- Wheel body of a toy robot, with the sprung half of its slip clutch.
- Z runs outward from the axle bearing's outer face.
- It turns on a nylon sleeve, 5.6 mm, Z 0.2 to 3.85. Next to that a 12 mm nylon star, Z 3.85 to 5.7, has twelve 90° notches 0.6 mm deep.
- The clutch should lie still to 15 mN m and slip at about 60, equally both ways. The motor can give 52.
- Silicone tyre: 29.1 mm bore, 5 mm wide, centred at Z 3.0, with a groove 1 mm deep and 1.5 mm wide round the middle of its bore.
- Screw heads reach Z 0.2 up to 13 mm from the axis.
- Load 25 N, with shoves sideways.
- 200,000 wheels a year.

Separate springs would be more pieces to fit by hand, so the clutch arms are part of the hub. That calls for acetal, which springs back well and slides on nylon.

Each arm is 1.4 mm thick, 4.5 mm wide and about 11.6 mm long from the rim to its nose, or 5.3 N/mm. As moulded, the noses sit 0.2 mm into the notches' flanks, which is the preload. Near the crest the lift is about 0.6 mm and the force 3.2 N. With 45° flanks and friction of 0.2, two arms give 2 x 3.2 x 1.5 x 6 = 58 mN m, just above the motor's limit. The strain peaks near 1%. The two arms are mirror images, so the torque is the same both ways.

The star spreads the arms on its way in. For that the lead-in on the noses is 0.9 mm deep, which makes it 12.2 mm across at its mouth, and the star is 12 mm. With a lead-in of 0.5 mm the mouth would be only 11.4 mm across, and the star would land on the noses' flat faces, even with its notches in line. The 0.9 mm still leaves the noses 0.75 mm of full height on the star.

Windows in the 1.5 mm web leave each arm 1.2 mm to move outward. The rim is 30 mm, which stretches the tyre 3%, and a 32 mm ridge fills its groove. The mould parts on that ridge, where the tyre hides it.

The part in OpenSCAD (millimetres):

```openscad
// Wheel hub. Here Z starts at the middle of the robot; the bearing's outer face, the brief's Z 0, lies at 24.5.
// Its two clutch arms are mirrored, so that it slips at one torque both ways.

$fn = 192;
eps = 0.01;

corner_r = 0.4;
seat_play = 0.1;
end_play = 0.2;
track = 55;
tyre_w = 5;
rim_d = 30;
ridge_d = 32;
ridge_w = 1.5;
hub_d = 8.4;
hub_wall = 1.4;
star_d = 12;
notch_depth = 0.6;
sleeve_d = 5.6;
arm_t = 1.4;
arm_w = 4.5;
arm_gap = 0.3;
arm_room = 1.2;
arm_nose_r = 0.3;
arm_preload = 0.2;
case_rim = 21.5;
bush_length = 3;
hub_start = case_rim + bush_length + end_play;
arm_y = star_d / 2 + arm_gap;

near = track / 2 - tyre_w / 2;
far = track / 2 + tyre_w / 2;
low = track / 2 - ridge_w / 2;
high = track / 2 + ridge_w / 2;
r = rim_d / 2;
inner = r - hub_wall;
bore = sleeve_d / 2 + seat_play / 2;
point = star_d / 2 - notch_depth - arm_preload;
nose = arm_y - point;
rim_mid = (inner + r) / 2;  // the arms and the web end inside the rim's wall
lead = 0.9;
window_r = 0.8;

module both_sides() {
    for (m = [0, 1])
        mirror([0, m, 0])
            children();
}

// The fillet between the rim and one face of an arm, at y; side points away from the arm.
module arm_root(y, side) {
    cy = y + side * corner_r;
    cx = -sqrt(pow(inner - corner_r, 2) - cy * cy);
    difference() {
        polygon([
            [cx, cy],
            [cx, y],
            [-sqrt(rim_mid * rim_mid - y * y), y],
            [cx, cy] * rim_mid / (inner - corner_r)
        ]);
        translate([cx, cy])
            circle(corner_r);
    }
}

module arm() {
    intersection() {
        circle(rim_mid);
        translate([-r, arm_y])
            square([r + nose, arm_t]);
    }
    hull() {
        translate([-nose, arm_y])
            square([2 * nose, arm_t]);
        translate([0, point + arm_nose_r * sqrt(2)])
            circle(arm_nose_r);
    }
    arm_root(arm_y, -1);
    arm_root(arm_y + arm_t, 1);
}

module window() {
    bottom = hub_d / 2 + 0.1;
    top = arm_y + arm_t + arm_room;
    translate([nose + arm_room - rim_d, bottom])
        offset(r = window_r)
            translate([window_r, window_r])
                square([rim_d - 2 * window_r, top - bottom - 2 * window_r]);
}

module hub_and_rim() {
    rotate_extrude() {
        polygon([
            [bore + 0.2, hub_start], [hub_d / 2, hub_start], [hub_d / 2, high],
            [bore, high], [bore, hub_start + 0.2]
        ]);
        polygon([
            [inner, near], [r, near], [r, low], [ridge_d / 2, low],
            [ridge_d / 2, high], [r, high], [r, far], [inner, far]
        ]);
    }
}

module web() {
    translate([0, 0, low])
        linear_extrude(ridge_w)
            difference() {
                circle(rim_mid);
                circle((bore + hub_d / 2) / 2);
                both_sides() window();  // windows in the web, in which the arms bend
            }
}

module wheel_hub() {
    difference() {
        union() {
            hub_and_rim();
            web();
            translate([0, 0, far - arm_w])
                linear_extrude(arm_w)
                    both_sides() arm();
        }
        // wider than the star at its mouth, so that the star spreads the arms as it goes in
        translate([0, 0, far - lead])
            cylinder(h = lead + eps, r1 = point, r2 = point + lead + eps);
    }
}

wheel_hub();
```
